The front of a steel-plated tool handle needs a warm, comfortable cover. From the tools' axle (x toward the handle's open side, y toward the head), the plate runs from x = -11 to x = 11 at the butt, narrowing to 9.4 near the top, and from y = -8, with 4 mm corners. It steps inward along a line through (-0.5, 92) that rises 17° toward the open side. A thumb notch of 11 mm radius is centred at (17.2, 50.5). A 4.9 mm axle passes through at the origin. An M2 cap screw with a head 3.8 mm across and 2 mm high enters at (-0.7, 79.5). Pins 4 mm across stand 0.65 mm proud at (-5, 15), (-6.5, 54), (-1.3, 71.5) and (4.3, 86.8). The cover may add 4 mm. Expect wet hands; 60,000 a year.

I choose rosewood, routed from sawn strip with the grain along the handle, then stained and varnished against wet hands. At 3.2 mm it is thick enough to sink the screw head fully and still leave 1.2 mm of wood under it.

The outline sits 0.4 mm inside the plate's long edges, so the steel takes the knocks. The upper end is cut along the 17° line where the plate steps in. The other outer edges are rounded 3 mm with one cutter, the thumb notch's among them. The notch follows the plate's, with its corners rounded 4 mm like the butt's, and cuts about 3.5 mm in. Cut after the rounding, it would pass it and leave a square edge under the thumb, so the notch is cut first.

Underneath, four blind seats, 4.4 mm wide and 1 mm deep, take the pin ends. They shut the pins in without any further fastening, and they let the wood lie flat. The pins are 16 mm dowels to ISO 8734, loose endwise in the plates, and may measure 16.5 mm; centred, such a pin stands 0.9 mm proud. Seats 0.8 mm deep would do for pins of nominal length, but would hold the wood 0.1 mm off the plate over the longest. At 1 mm they leave 2.2 mm of wood over them. I ask the rear cover's designer for seats of the same depth, and for the same rounding at its notch. The axle hole is 5.2 mm and the screw hole 2.2 mm, so neither presses on the wood sideways.

The part in CadQuery (millimetres):

```python
"""Front scale, the handle's front cover. The origin is the plier pivot, 1 mm toward the open side and 108 mm toward the head from the tools' axle; z = 0 lies on the plate. KICK_AT, FULCRUM_AT and TAIL_AT are measured from the axle."""

import cadquery as cq

BACK_X, FRONT_X, BUTT_Y, BUTT_R, NECK_Y = -12, (8.4, 10), -116, 4, -7  # the open edge leans out toward the butt
POST_AT = (-1.7, -28.5)
AXLE_AT = (-1, -108)
SCALE_T = 3.2
SCALE_EDGE_R, SCALE_INSET = 3, 0.4
STEP_AT = (-1.5, -16)
STEP_SLANT = 17
NOTCH_Y, NOTCH_R, NOTCH_DEPTH = -57.5, 11, 4
SCALE_CORNERS = [(BACK_X + SCALE_INSET, NECK_Y), (BACK_X + SCALE_INSET, BUTT_Y),
                 (FRONT_X[1] - SCALE_INSET, BUTT_Y), (FRONT_X[0] - SCALE_INSET, NECK_Y)]
AXLE_HOLE = 5.2
SCREW_HEAD = (3.8, 2)
SCREW_HOLE, SCREW_SINK = 2.2, 4.1
PIN_D = 4
PIN_SINK = (4.4, 1)  # clears a dowel that is 0.5 mm over its nominal length
WIRE_D = 1.5
COIL_R = 4.5
LEG_PIN_X = 5
EDGE_X = -3
KICK_Y = 15
FULCRUM_AT = (-6.5, 54)
TAIL_AT = (-1.3, 71.5)
LEG_PIN_AT = (POST_AT[0] + LEG_PIN_X, POST_AT[1] + COIL_R + (WIRE_D + PIN_D) / 2)
KICK_AT = (EDGE_X - PIN_D / 2, KICK_Y)
PINS = [LEG_PIN_AT, *[(AXLE_AT[0] + x, AXLE_AT[1] + y) for x, y in (KICK_AT, FULCRUM_AT, TAIL_AT)]]
NOTCH_AT = (sum(FRONT_X) / 2 - NOTCH_DEPTH + NOTCH_R, NOTCH_Y)

# everything beyond the slanted step
beyond_step = (
    cq.Workplane("XY")
    .box(60, 30, 4 * SCALE_T, centered=(True, False, True))
    .rotate((0, 0, 0), (0, 0, 1), STEP_SLANT)
    .translate((*STEP_AT, 0))
)

wood = (
    cq.Workplane("XY")
    .polyline(SCALE_CORNERS)
    .close()
    .extrude(SCALE_T)
    .pushPoints([NOTCH_AT]).circle(NOTCH_R).cutBlind(SCALE_T)  # first, so that the edge rounding follows the notch
    .edges("|Z")
    .edges("not >Y")  # the corners of the butt and of the notch
    .fillet(BUTT_R)
    .faces(">Z")
    .edges("not >Y")
    .fillet(SCALE_EDGE_R)
    .cut(beyond_step)
)

base = cq.Workplane("XY")
top = cq.Workplane("XY", origin=(0, 0, SCALE_T))

result = (
    wood
    .copyWorkplane(base).pushPoints([AXLE_AT]).circle(AXLE_HOLE / 2).cutBlind(SCALE_T)
    .copyWorkplane(top).pushPoints([POST_AT]).cboreHole(SCREW_HOLE, SCREW_SINK, SCREW_HEAD[1])
    .copyWorkplane(base).pushPoints(PINS).circle(PIN_SINK[0] / 2).cutBlind(PIN_SINK[1])
)
```
